Between the foot plate and the top plate of a welding robot's pedestal, 490.5 mm apart, stands the upright that carries the arm. Cables and their support hang down inside it through a 156 mm square window in the top plate, and it must not narrow that. From its lower end and middle, the front takes an outrigger on four M10 at ±52 mm, 370.5 and 454.5 high, which pulls with 150 N m; the left side takes a cable clamp on two M6 at ±38, 232.5 high, and the right side a name plate on four M3 at ±60, 170.5 and 274.5 high. The arm's peaks are 1,960 N m of bending and 1,225 N m of twist, and each may move a tool 1.42 m away by 0.3 mm at most. 100 a year.

Cables inside and twist outside both call for a closed section. A square tube of 180 × 180 × 10 in S235 is 160 mm wide inside, clear of the 156 mm window, and needs only sawing to length, drilling and tapping.

Stiffness governs, not strength. The section has about 3.1 × 10⁷ mm⁴, so the peak moment bends it with 5.7 MPa. It tilts the top by 1,960,000 × 490.5 / (206,000 × 3.1 × 10⁷) = 0.00015 rad, or 0.2 mm at 1.42 m; the twist gives 0.2 mm too. A 5 mm wall would bend by 0.38 mm and fail.

The 10 mm wall also lets the M10 threads of the outrigger be cut straight into it, over one full diameter. The 150 N m pulls on two screws 84 mm above the others with 1.8 kN, or 0.9 kN each. The M6 and M3 threads for clamp and name plate are tapped the same way, so no bosses are welded on.

CAD program (build123d, mm):

```python
"""Column. Heights are from the floor: its lower end is at z = 287.5. Its front faces -Y."""

import math
from collections import namedtuple
from functools import cache
from build123d import *

ADD = Mode.ADD
CUT = Mode.SUBTRACT
PITCH = {3: 0.5, 4: 0.7, 5: 0.8, 6: 1, 8: 1.25, 10: 1.5, 12: 1.75, 16: 2, 20: 2.5}
LEAD_IN = 0.5
STOCK = 3
EDGE_BREAK = 0.4
Cut = namedtuple("Cut", "kind way level spots d depth")


def grid(us, vs):
    return [(u, v) for u in us for v in vs]


def box(u0, u1, v0, v1):
    return [(u0, v0), (u1, v0), (u1, v1), (u0, v1)]


def sleeve(bore, outer, start, end):
    return box(bore / 2, outer / 2, start, end)


MIDDLE = [(0, 0)]
MOUNT_HEIGHT = 800
BEAM = (200, 150, 8)
SLEEPER = (100, 40, 4)
BED_TOP = SLEEPER[1] + BEAM[1]
BLOCK_HIGH = 42
FACING, PAD_T = 0.5, 9.5
RAIL_SEAT = BED_TOP + PAD_T
CARRIAGE_T = 25 - 2 * FACING
DECK_TOP = RAIL_SEAT + BLOCK_HIGH + CARRIAGE_T
PEDESTAL_T = 25 - STOCK
RISER_Z = 520
COLUMN = (180, 180, 10)
OUTRIGGER_Z = 700
OUTRIGGER_SCREWS = grid((-52, 52), (OUTRIGGER_Z - 42, OUTRIGGER_Z + 42))
NAME_PLATE_SCREWS = grid((-60, 60), (458, 562))
COLUMN_CUTS = [Cut("tap", "-Y", -COLUMN[1] / 2, OUTRIGGER_SCREWS, 10, 13), Cut("tap", "-X", -COLUMN[0] / 2, grid((-38, 38), (RISER_Z,)), 6, 12), Cut("tap", "+X", COLUMN[0] / 2, NAME_PLATE_SCREWS, 3, 8)]


def point(axis, level, spot):
    u, v = spot[:2]
    return Vector({"X": (level, u, v), "Y": (u, level, v), "Z": (u, v, level)}[axis[-1]])


def toward(way):
    return point(way, -1 if way[0] == "-" else 1, (0, 0))


def plane(axis, level, spot=(0, 0)):
    flat = {"X": Plane.YZ, "Y": Plane.XZ, "Z": Plane.XY}[axis[-1]]
    return Plane(point(axis, level, spot), flat.x_dir, flat.z_dir)


def facing(way, level, spot=(0, 0), turn=0):
    """The place of a round piece whose z points that way."""
    return Plane(point(way, level, spot), plane(way, 0).x_dir, toward(way)).location * Rot(0, 0, turn)


def joined(on, stops):
    """A sketch of points and three-point arcs, joined in turn by lines."""
    edges = []
    for stop, following in zip(stops, stops[1:] + stops[:1]):
        if len(stop) > 1:
            edges.append(Edge.make_three_point_arc(*stop))
        edges.append(Edge.make_line(stop[-1], following[0]))
    return on * Face(Wire(edges))


def outline(on, corners, radius=0):
    """A sketch through corners (u, v) or (u, v, radius)."""
    stops = []
    for before, corner, after in zip(corners[-1:] + corners[:-1], corners, corners[1:] + corners[:1]):
        at, r = Vector(*corner[:2]), corner[2] if len(corner) > 2 else radius
        a, b = (Vector(*before[:2]) - at).normalized(), (Vector(*after[:2]) - at).normalized()
        half = math.radians(a.get_angle(b)) / 2
        stops.append([at + a * (r / math.tan(half)), at + (a + b).normalized() * (r / math.sin(half) - r), at + b * (r / math.tan(half))] if r else [at])
    return joined(on, stops)


def circles(on, spots, d):
    with BuildSketch(on) as sketch:
        with Locations(*spots):
            Circle(d / 2)
    return sketch.sketch


def pad(axis, start, end, corners, radius=0, mode=ADD, taper=0):
    extrude(outline(plane(axis, start), corners, radius), abs(end - start), dir=point(axis, end - start, (0, 0)).normalized(), taper=taper, mode=mode)


def rod(axis, start, end, d, spots=MIDDLE, mode=ADD, taper=0):
    extrude(circles(plane(axis, start), spots, d), abs(end - start), dir=point(axis, end - start, (0, 0)).normalized(), taper=taper, mode=mode)


def spin(section, axis="Z", spot=(0, 0), mode=ADD):
    """Revolves a section of (radius, place along the axis) corners."""
    origin, along, across = point(axis, 0, spot), toward(axis), plane(axis, 0).x_dir
    revolve(outline(Plane(origin, across, across.cross(along)), section), Axis(origin, along), mode=mode)


def drilled_depth(cut):
    """The drill's diameter, and how deep its full diameter goes."""
    if cut.kind == "tap":
        return round(cut.d - PITCH[cut.d] + 0.001, 1), cut.depth + 2 * PITCH[cut.d]
    return (round(cut.d - 0.2, 1), cut.depth + 1) if cut.kind == "ream" else (cut.d, cut.depth)


@cache
def hole_form(kind, d, depth):
    """The room that a round feature takes, under z = 0, or above it for a spot."""
    with BuildPart() as form:
        if kind in ("drill", "tap", "ream"):
            core, deep = drilled_depth(Cut(kind, "+Z", 0, MIDDLE, d, depth))
            spin([(0, 0), (0, -deep - 0.3 * core), (core / 2, -deep)] + [(core / 2, -depth), (d / 2, -depth)] * (kind != "drill") + [(d / 2, 0)])
        elif kind == "seat":
            spin([(0, 0), (0, -depth), (d / 2, -depth), (d / 2, -LEAD_IN), (d / 2 + LEAD_IN, 0)])
        elif kind == "chamfer":
            spin([(0, 0), (0, -depth), (d / 2 + LEAD_IN - depth, -depth), (d / 2 + LEAD_IN, 0)])
        elif kind == "boss":
            spin([(d / 2 - LEAD_IN, 0), (d / 2, -LEAD_IN), (d / 2, -depth), (d / 2 + 12, -depth), (d / 2 + 12, 0)])
        elif kind == "groove":
            spin(sleeve(*d, -depth, 0))
        else:
            rod("Z", 0, depth if kind == "spot" else -depth, d)
    return form.solid()


def machine(cuts, frame=Location()):
    """Takes machined faces, seats and holes off the part being built. A face or spot clears what stands above its level."""
    rooms = []
    for cut in cuts:
        on, out = plane(cut.way, cut.level), toward(cut.way)
        if cut.kind == "face":
            rooms.append(Solid.extrude(outline(on, cut.spots), out * (cut.depth + 0.5)))
        elif cut.kind in ("pocket", "notch", "slot"):
            rooms.append(Solid.extrude((outline if cut.kind == "pocket" else slot)(on, cut.spots, cut.d), out * -cut.depth))
        else:
            rooms += [facing(cut.way, cut.level, spot) * hole_form(cut.kind, cut.d, cut.depth) for spot in cut.spots]
    if rooms:
        add([frame * room for room in rooms], mode=CUT)


def slot(on, spots, width):
    """A straight slot between two spots, or a curved one through three."""
    with BuildSketch(on) as sketch:
        if len(spots) == 2:
            SlotCenterPoint((Vector(*spots[0]) + Vector(*spots[1])) / 2, spots[1], width)
        else:
            SlotArc(Edge.make_three_point_arc(*spots), width)
    return sketch.sketch.face()


def cut_edges(part, way):
    """The square edges round the outermost faces and the largest face on one side, and round their windows; screw holes and the start of a bend are left out."""
    out = toward(way)
    flats = part.faces().filter_by(plane(way, 0)).filter_by(lambda face: face.normal_at().dot(out) > 0)
    faces = dict.fromkeys([*flats.group_by(Axis((0, 0, 0), out))[-1], flats.sort_by(SortBy.AREA)[-1]])
    edges = [edge for face in faces for wire in face.wires() if wire.length > 60 for edge in wire.edges()]
    return [edge for edge in edges if any(face.normal_at(edge @ 0.5).dot(out) < 0.5 for face in part.faces() if edge in face.edges())]


def break_edges(piece, sides):
    if sides:
        chamfer(list(dict.fromkeys(edge for way in sides for edge in cut_edges(piece.part, way))), EDGE_BREAK)


def tube(axis, start, end, section, centre=(0, 0)):
    w, h, wall = section
    u, v = centre
    pad(axis, start, end, box(u - w / 2, u + w / 2, v - h / 2, v + h / 2), 2 * wall)
    pad(axis, start, end, box(u - w / 2 + wall, u + w / 2 - wall, v - h / 2 + wall, v + h / 2 - wall), wall, CUT)


COLUMN_TUBE = ("Z", DECK_TOP + PEDESTAL_T, MOUNT_HEIGHT - PEDESTAL_T, COLUMN, (0, 0))
length = COLUMN_TUBE
cuts = COLUMN_CUTS
broken = ()

with BuildPart() as piece:
    tube(*length)
    break_edges(piece, broken)
    machine(cuts)

result = piece.part
```
